A printer's electrics cabinet has an opening 340 mm wide and 432 mm high in a 1.2 mm front, whose outer face lies 2 mm behind the door's. From the centre of the door's outer face (right, up, back, in mm), the door turns on two 5 mm pivot screws, above and below, at 159.5 right and 8.5 back; a quarter-turn latch has a 20 mm boss at 130 left, 20 up, with M4 screws 30 and 66 below it, and the left edge closes on a stop 18 back. An M4 earth stud goes in the underside at 100 right, 9 back, and a restraint cord's M4 stud in the top at 0 right, 9 back; it is opened for service only, and 200 are needed a year.

A flat sheet of this size would rattle and offer nowhere for pivots, so the door is a shallow pan of 1.2 mm DC01. It is 336 × 428 mm, which leaves 2 mm all round. Four flanges, 18 mm deep, stiffen it; the left one lands on the stop. They end short of the corners, so they fold without touching and need no weld.

Upper and lower flanges carry the pivots in 5.3 mm holes, 8.5 mm from the right edge and from the face. As the door opens, its rounded front corner sweeps a radius of 11.0 mm, and the nearest edge of the opening is 11.8 mm from the pivot, so it clears.

The latch has a 20.5 mm hole and two 4.5 mm holes. The 4 mm holes for earth and cord studs sit in the flanges, out of sight. Flange holes are drilled after bending, which puts both pivots on one line. Laser and press brake need no tools of their own at 200 a year.

The model, in build123d:

```python
"""Door. From the centre of its outer face x runs right, y up and z forward, so BACK here points up and FRONT down."""

from build123d import *

RIGHT = (1, 0, 0)
BACK, FRONT = (0, 1, 0), (0, -1, 0)
CLEAR = {3: 3.4, 4: 4.5, 5: 5.5, 6: 6.6, 8: 9}
SHEET_T = 1.2
DOOR_W = 336
DOOR_H = 428
DOOR_D = 18
PIVOT_IN = 8.5
PIVOT_HOLE = 5.3
PIVOT_X = DOOR_W / 2 - PIVOT_IN
LATCH_X = -130
LATCH_Z = 20
LATCH_BOSS = 20
LATCH_SCREWS = (30, 66)
DOOR_EARTH = (100, 9)  # in the door's lower flange
CORD_STUD = (0, 9)


def facing(way, *points, x=None):
    """Places at the points, with their z along way."""
    return [Plane(Vector(p), x_dir=x or (BACK if way[0] else RIGHT), z_dir=way).location for p in points]


def folded(points, t, r=None):
    """The section of a sheet that is folded along points; the metal lies to their left."""
    r = r or t
    path = [Vector(p) for p in points]
    ways = [(b - a).normalized() for a, b in zip(path, path[1:])]
    lefts = [Vector(-w.Y, w.X) for w in ways]
    mitres = [lefts[0], *((a + b) / (1 + a.dot(b)) for a, b in zip(lefts, lefts[1:])), lefts[-1]]
    other = [p + m * t for p, m in zip(path, mitres)]
    with BuildSketch() as section:
        Polygon(*path, *other[::-1], align=None)
        for k in range(1, len(path) - 1):
            radii = (r + t, r) if ways[k - 1].cross(ways[k]).Z > 0 else (r, r + t)
            for corner, radius in zip((path[k], other[k]), radii):
                fillet(section.vertices().sort_by_distance(corner)[0], radius)
    return section.sketch


with BuildPart() as door:
    for plane, across, along in ((Plane.XZ, DOOR_W, DOOR_H), (Plane.YZ, DOOR_H, DOOR_W)):
        with BuildSketch(plane):
            add(folded([(across / 2, -DOOR_D), (across / 2, 0), (-across / 2, 0), (-across / 2, -DOOR_D)], SHEET_T))
        extrude(amount=along / 2 - 2 * SHEET_T, both=True)
    with Locations(*facing(FRONT, (PIVOT_X, 0, -PIVOT_IN))):
        Hole(PIVOT_HOLE / 2)
    with Locations(*facing(FRONT, (DOOR_EARTH[0], -DOOR_H / 2, -DOOR_EARTH[1])), *facing(BACK, (CORD_STUD[0], DOOR_H / 2, -CORD_STUD[1]))):
        Hole(4 / 2, 2 * SHEET_T)
    with Locations((LATCH_X, LATCH_Z)):
        Hole(LATCH_BOSS / 2 + 0.25)
    with Locations(*((LATCH_X, LATCH_Z - z) for z in LATCH_SCREWS)):
        Hole(CLEAR[4] / 2)

result = door.part
```
